- Closes a potted junction box on the back of a solar panel; it comes off only with a screwdriver.
- Datum: the box's rim, measured downward, and the box's centre.
- Rim: 100 x 50 mm outside with 5 mm corners, 96 x 46 mm inside with a 0.6 mm chamfer.
- Potting surface: 3 mm down.
- Four pockets outside the long walls at x = ±28 mm, 9.2 mm wide, open from y = 25 to 27.4 mm at the rim; the outer face leans out 1° on the way down, to y = 27.55 mm at the ledge. A ledge 8.3 mm down widens them to y = 28.4; they end 14 mm down. A 3.5 mm slot reaches each from outside.
- Free height above the rim: 6.4 mm.
- The potting does the sealing; the lid guards it from knocks and sunlight.
- Outdoors, -40 to +85 °C, flame-retardant.
- 600,000 a year.

Snap hooks suit a cover that is fitted once and rarely opened, so plate, tongue and four hooks are moulded as one piece in PC V0.

The plate is 2 mm thick and matches the rim. A tongue 2.5 mm deep centres it with 0.2 mm of play and stops 0.5 mm above the potting.

Each hook is 1.2 mm thick, with its barb 8.5 mm down, 0.2 mm below the ledge. It bends about 0.75 mm on entry: 1.5 × 1.2 × 0.75/8.5² = 1.9% strain, which polycarbonate stands for a few openings. It then springs out under the ledge by about 0.6 mm. The pocket leaves 1 mm behind the hook for this bending.

Hook sides taper 3°, from 8 mm at the root to 7.1 mm at the barb, because the mould halves shut on each other along them. No slides are needed.

The part in CadQuery (millimetres):

```python
"""Lid. Lies on the rim at z = 0. Its chamfered tongue centres it, and four barbs spring out under the ledges in the box's pockets."""

from math import radians, tan
import cadquery as cq

LEAD_IN = 0.6
BOX_L = 100
BOX_W = 50
BOX_R = 5
WALL = 2
DRAFT = 1
LEAN = tan(radians(DRAFT))
ROOT_R = 0.6
PLAY, TONGUE_T, TONGUE_H = 0.2, 1.4, 2.5
HOOK_PITCH, HOOK_L, HOOK_W, HOOK_T, BARB, BARB_H = 56, 8.5, 8, 1.2, 0.8, 4
HOOK_Y = BOX_W / 2 + PLAY + BARB + HOOK_T
HOOK_LEAN = tan(radians(3))  # of a hook's sides, along which the mould's halves shut on each other


def hook():
    y, tip = HOOK_Y + HOOK_L * LEAN, -HOOK_L - BARB_H
    arm = (
        cq.Workplane("YZ")
        .polyline([(HOOK_Y - HOOK_T, 0), (y - HOOK_T + PLAY, tip), (y - HOOK_T / 2, tip), (y + BARB, -HOOK_L - LEAD_IN),
                   (y + BARB, -HOOK_L), (y, -HOOK_L), (HOOK_Y, 0)])
        .close()
        .extrude(HOOK_W / 2, both=True)
    )
    tip_x = HOOK_W / 2 + tip * HOOK_LEAN
    sides = (
        cq.Workplane("XZ")
        .polyline([(-HOOK_W / 2, 0), (HOOK_W / 2, 0), (tip_x, tip), (-tip_x, tip)])
        .close()
        .extrude(BOX_W, both=True)
    )
    return arm.intersect(sides)


def tongue_block(inset, taper):
    outline = cq.Sketch().rect(BOX_W - 2 * inset, BOX_L - 2 * inset).vertices().fillet(BOX_R - inset)
    return cq.Workplane("YX").placeSketch(outline).extrude(TONGUE_H, taper=taper)


arm = hook()
outline = (
    cq.Sketch()
    .rect(BOX_L, BOX_W)
    .vertices()
    .fillet(BOX_R)
    .reset()
    .push([(-HOOK_PITCH / 2, 0), (HOOK_PITCH / 2, 0)])
    .rect(HOOK_W, 2 * HOOK_Y)
    .reset()
    .clean()
)
lid = cq.Workplane("XY").placeSketch(outline).extrude(WALL, taper=DRAFT)

tongue = (
    tongue_block(WALL + PLAY, DRAFT)
    .faces("<Z")
    .edges()
    .chamfer(LEAD_IN)
    .cut(tongue_block(WALL + PLAY + TONGUE_T, -DRAFT))
)
lid = lid.union(tongue)

# the tongue's inner root
root_x, root_y = (size / 2 - WALL - PLAY - TONGUE_T / 2 for size in (BOX_L, BOX_W))
lid = lid.edges(
    cq.selectors.BoxSelector((-root_x, -root_y, -0.1), (root_x, root_y, 0.1), boundingbox=True)
).fillet(ROOT_R)

for angle in (0, 180):
    for x in (-HOOK_PITCH / 2, HOOK_PITCH / 2):
        lid = lid.union(arm.rotate((0, 0, 0), (0, 0, 1), angle).translate((x, 0, 0)))

result = lid
```
